We need the body of a prosthetic arm's shoulder joint, 12 a year. It swings with the arm and takes 28 N m. Datum: the joint's axis, x down the arm, z toward the wearer.

- Main bearing, 76 outside, 8 wide: top at z = 5, under a ring on six M2.5 on 84 mm, the first at 30° from x.
- Gear ring, 60 outside, z = -24.9 to -18.4: must float.
- Stator 40 x 8 at x = 62.16, z = -4 to 4; coils up to 7.6.
- Rotor bearing 9 x 4 from z = 8.5, plus 0.6 for a wave washer.
- Closing plate at z = -24.9: four M3, the first at 45°, on 66.5 mm and two at (86, ±17.5); 3 mm dowels at (37.5, 0) and (93.5, -18).
- Upper arm at x = 108: four M4 at y = ±17.5, z = -2 and -14; 17 mm cable hole at z = -12.
- A fork swings above: over z = 8 stay 40.7 mm from the axis, and under z = 15.
- The angle sensor's flat strip is glued to the face at z = 5: x = 46 to 100, y = 23.2 to 34.2.

One part has to hold bearing, gear and motor in line, so I mill it from a single block of 6061. The bearing is bored from the wearer's side and stops on a ledge 2.5 mm wide. Gear and motor are bored from the other side.

The gear ring gets a bore of 60.1, which leaves 0.05 mm all round for it to float. The wall outside it is 4 mm. Round the stator it is 2 mm, in a case 44 wide, and between the two the outline is waisted to save weight.

The coils and the rotor's bearing need more height than the face allows. They go up into a round boss of 42 mm that ends at z = 14.5. Its near edge is 41.2 mm from the axis, so the fork clears it.

Below the motor the tail is hollowed into a well for the wires, with a 3 mm end wall. The M4 threads run 11 mm deep in the solid corners beside it.

The model, in CadQuery:

```python
"""Shoulder housing."""

import math
import cadquery as cq

PRESS = 0.01
GLUE = 0.05
LEAD = 0.3  # lead-in chamfer
WAVE_GAP = 0.6
DOWEL_D = 3
SW17 = dict(od=60, w=6.5, low=-21.4)
STATOR_D = 40
STACK = 8
BEARINGS = {"RA6008": (60, 76, 8)}
TAIL_HOLE = 17
FACE, BLADE_UNDER, FLANGE_UNDER, SHOULDER_D, GEAR_CASE_D, BLADE_W, TAIL_W, TAIL_END = 5, 2, -6.5, 92, 68, 70, 44, 108
BOSS_AT, BOSS_D, BOSS_TOP, BOSS_BLEND, FLEX_STACK = 62.16, 42, 14.5, 2, 4  # a belt of 95 teeth from the motor to the joint's axis sets BOSS_AT
FLEX_BOSS = 3
FLEX_SEAT = FLEX_BOSS + SW17["low"]
CASE_UNDER = FLEX_SEAT - SW17["w"]
CLAMP_PCD = 84
TAIL_SCREWS = [(y, z) for y in (-17.5, 17.5) for z in (-2, -14)]
TAIL_VENT = (83, 95, -12, -5.5)
WIRE_WAY = (0, -12)
REACTOR_DOWELS = [(37.5, 0), (93.5, -18)]


def polar(r, angle):
    return r * math.cos(math.radians(angle)), r * math.sin(math.radians(angle))


def circle(pcd, count, start=0):
    return [polar(pcd / 2, start + k * 360 / count) for k in range(count)]


def disc(d, start, end, at=((0, 0),)):
    return cq.Workplane("XY", origin=(0, 0, start)).pushPoints(list(at)).circle(d / 2).extrude(end - start)


def bore(d, mouth, end, x=0):
    """Seats, with a lead-in at the mouth."""
    r, lead = d / 2, math.copysign(LEAD, end - mouth)
    return (
        cq.Workplane("XZ", origin=(x, 0, 0))
        .polyline([(0, mouth), (r + LEAD, mouth), (r, mouth + lead), (r, end), (0, end)])
        .close()
        .revolve(360, (0, 0), (0, 1))
    )


def well(x0, x1, width, r, start, end):
    return (
        cq.Workplane("XY", origin=((x0 + x1) / 2, 0, start))
        .rect(x1 - x0, width)
        .extrude(end - start)
        .edges("|Z")
        .fillet(r)
    )


REACTOR_SCREWS = circle(66.5, 4, 45) + [(86, -17.5), (86, 17.5)]


def motor_case(end):
    half, r = TAIL_W / 2, TAIL_W / 2 - 0.5
    left = BOSS_AT - half
    return (
        cq.Workplane("XY")
        .moveTo(end, -half)
        .lineTo(end, half)
        .lineTo(left + r, half)
        .tangentArcPoint((left, half - r), relative=False)
        .lineTo(left, r - half)
        .tangentArcPoint((left + r, -half), relative=False)
        .close()
        .val()
    )


def blended(sketch, radius, start, stop):
    """A plate from a sketch, with its inner corners ahead of the motor rounded."""
    corners = cq.selectors.BoxSelector((-60, -60, -1), (BOSS_AT - 5, 60, 1))
    outline = sketch.reset().clean().vertices(corners).fillet(radius).reset()
    return cq.Workplane("XY", origin=(0, 0, start)).placeSketch(outline).extrude(stop - start)


motor, seat = [(BOSS_AT, 0)], FACE - BEARINGS["RA6008"][2]

# A round head that blends into a straight tail along X.
housing = blended(
    cq.Sketch().circle(SHOULDER_D / 2).push([(TAIL_END / 2, 0)]).rect(TAIL_END, BLADE_W),
    60, BLADE_UNDER, FACE,
)
for d, under in ((SHOULDER_D - 3, seat), (81, FLANGE_UNDER)):
    flange = cq.Sketch().circle(d / 2).face(motor_case(TAIL_END))
    housing = housing.union(blended(flange, 4.2, under, BLADE_UNDER))

# The waisted outline round gear and motor, with an ear for each of the four screws round the gear.
gear_case = (
    cq.Sketch()
    .circle(GEAR_CASE_D / 2)
    .push(REACTOR_SCREWS[:4])
    .circle(4.2)
    .reset()
    .push([(BOSS_AT / 2, 0)])
    .rect(BOSS_AT, 20)
    .reset()
    .face(motor_case(TAIL_END))
)
housing = housing.union(blended(gear_case, 5.2, CASE_UNDER, BLADE_UNDER))

housing = (
    housing.union(disc(BOSS_D, FACE, BOSS_TOP, motor).edges(">Z").chamfer(1))
    .edges(cq.selectors.BoxSelector((BOSS_AT - 1, -1, FACE - 0.1), (BOSS_AT + 1, 1, FACE + 0.1)))
    .fillet(BOSS_BLEND)
)

housing = (
    housing.cut(bore(BEARINGS["RA6008"][1], FACE, seat))
    .cut(disc(71, seat - 2, seat))
    .cut(disc(GEAR_CASE_D - 3.5, CASE_UNDER + 10, seat))
    .cut(disc(SW17["od"] + 0.1, CASE_UNDER, seat))  # the gear ring floats in this bore
    .cut(bore(STATOR_D + GLUE, CASE_UNDER, FLEX_STACK, BOSS_AT))
    .cut(disc(STATOR_D - 2.4, FLEX_STACK, FLEX_STACK + 4.5, motor))
    .cut(disc(STATOR_D - 2.4, FLEX_STACK, BOSS_TOP - 1.5, motor).cut(disc(13, FLEX_STACK, BOSS_TOP - 1.5, motor)))
    .cut(bore(9 + PRESS, FLEX_STACK + 4.5, FLEX_STACK + 8.5 + WAVE_GAP, BOSS_AT))
    .cut(well(BOSS_AT, TAIL_END - 3, 28.6, 5.2, CASE_UNDER, FLEX_STACK - STACK))  # the wires' well
    .cut(well(84, TAIL_END - 3, 28.6, 5.2, CASE_UNDER, FACE - 2))
)

x0, x1, z0, z1 = TAIL_VENT
vent = (
    cq.Workplane("XZ", origin=((x0 + x1) / 2, -14, (z0 + z1) / 2))
    .rect(x1 - x0, z1 - z0)
    .extrude(TAIL_W / 2 - 14)
    .edges("|Y")
    .fillet(3.2)
)
housing = (
    housing.cut(cq.Workplane("YZ", origin=(TAIL_END - 6, 0, 0)).pushPoints([WIRE_WAY]).circle(TAIL_HOLE / 2).extrude(6))
    .cut(vent)
    .cut(cq.Workplane("YZ", origin=(TAIL_END - 11, 0, 0)).pushPoints(TAIL_SCREWS).circle(2).extrude(11))
    .cut(disc(2.5, FACE, FACE - 8, circle(CLAMP_PCD, 6, 30)))
    .cut(disc(3, CASE_UNDER, CASE_UNDER + 8, REACTOR_SCREWS))
    .cut(disc(DOWEL_D - PRESS, CASE_UNDER, CASE_UNDER + 6, REACTOR_DOWELS))
)

result = housing
```
